The fixed magnet of a motor's spring-applied holding brake houses a bought 24 V, 20 W coil (42 × 62 × 10.4 mm) and six springs, 7 mm across, that each push with 105 N at 12.92 mm length; energised, it must pull a steel armature ring, 26 mm inside and 80 mm outside, across a 0.12 mm gap against them. From its rear face and the shaft axis, it sits in an 80.1 mm housing recess and is held by three M4 screws from behind on a 70 mm circle at 30°, 150° and 270°, while three M3 screws on a 71 mm circle at 90°, 210° and 330° fix the brake's plate in front; a 21.5 mm shaft turns inside it, and coil and sensor leads pass along it at 75°. Yearly need: 3,000.

Mild steel carries the flux well and is cheap to turn, so the body is a ring of S235, 80 mm outside and 26 mm inside, to match the armature. It is turned from a slug, groove included; channel, pockets and holes are milled.

The coil groove, 42 to 62 mm and 11 mm deep, leaves two ring-shaped poles. The inner one has about 810 mm². At 1.3 T there, the two poles together pull roughly 850 N against the springs' 630 N.

The springs stand in the outer pole, in pockets 7.4 mm across on a 71 mm circle. They are 12.8 mm deep, so with the gap each spring is 12.92 mm long. At 16 mm length the body keeps 3.2 mm under the pockets and 5 mm behind the coil. The M3 and M4 threads fall between the springs.

A 6 mm channel at 75° runs the full length and breaks into the coil groove. The coil's leads leave there, and the sensor's leads can be laid in from outside.

The part in CadQuery (millimetres):

```python
"""Brake body."""

from math import radians, tan
import cadquery as cq

LEAD_IN = 0.5
TAP_DRILL = {3: 2.5, 4: 3.3}
PITCH = {3: 0.5, 4: 0.7}
DRILL_POINT = 140
MOUNT_CIRCLE = 70
MOUNT_ANGLE = 30
MOUNT_THREAD = 7.5
LEAD_ANGLE = 75
BRAKE_D, BRAKE_BORE, BRAKE_L, BRAKE_CIRCLE = 80, 26, 16, 71
BRAKE_COIL_ID, BRAKE_COIL_OD, BRAKE_COIL_DEPTH = 42, 62, 11
SPRINGS = 6
SPRING_DEPTH = 12.8
SPRING_POCKET = 7.4
SPACER_ANGLE = 90
SPACER_THREAD = 6.5
CHANNEL_W = 6
COIL_WAY_R = 33


def lean(depth, angle):
    return depth * tan(radians(angle))


def drilled_depth(size, thread):
    return thread + 3 * PITCH[size]


def tapped_hole(size, thread):
    """A blind tapped hole that goes down from z = 0."""
    core, depth = TAP_DRILL[size] / 2, drilled_depth(size, thread)
    return (
        cq.Workplane("XZ")
        .polyline([(0, 0), (size / 2, 0), (size / 2, -thread), (core, -thread), (core, -depth), (0, -depth - lean(core, 90 - DRILL_POINT / 2))])
        .close()
        .revolve(360, (0, 0, 0), (0, 1, 0))
    )


top = cq.Workplane("XY", origin=(0, 0, BRAKE_L))

spacer_hole = tapped_hole(3, SPACER_THREAD).translate((0, 0, BRAKE_L)).val()
spacer_holes = (
    cq.Workplane("XY")
    .polarArray(BRAKE_CIRCLE / 2, SPACER_ANGLE, 360, 3)
    .eachpoint(lambda loc: spacer_hole.moved(loc))
)

mount_hole = tapped_hole(4, MOUNT_THREAD).rotate((0, 0, 0), (1, 0, 0), 180).val()
mount_holes = (
    cq.Workplane("XY")
    .polarArray(MOUNT_CIRCLE / 2, MOUNT_ANGLE, 360, 3)
    .eachpoint(lambda loc: mount_hole.moved(loc))
)

result = (
    cq.Workplane("XY")
    .circle(BRAKE_D / 2)
    .circle(BRAKE_BORE / 2)
    .extrude(BRAKE_L)
    .edges("%CIRCLE")
    .chamfer(LEAD_IN)
    # coil groove
    .copyWorkplane(top)
    .circle(BRAKE_COIL_OD / 2)
    .circle(BRAKE_COIL_ID / 2)
    .cutBlind(-BRAKE_COIL_DEPTH)
    # way out for the coil leads, open outward
    .copyWorkplane(top)
    .polarArray(COIL_WAY_R + 5, LEAD_ANGLE, 360, 1)
    .slot2D(10 + CHANNEL_W, CHANNEL_W)
    .cutBlind(-BRAKE_L)
    # spring pockets
    .copyWorkplane(top)
    .polarArray(BRAKE_CIRCLE / 2, 0, 360, SPRINGS)
    .circle(SPRING_POCKET / 2)
    .cutBlind(-SPRING_DEPTH)
    .cut(spacer_holes)
    .cut(mount_holes)
)
```
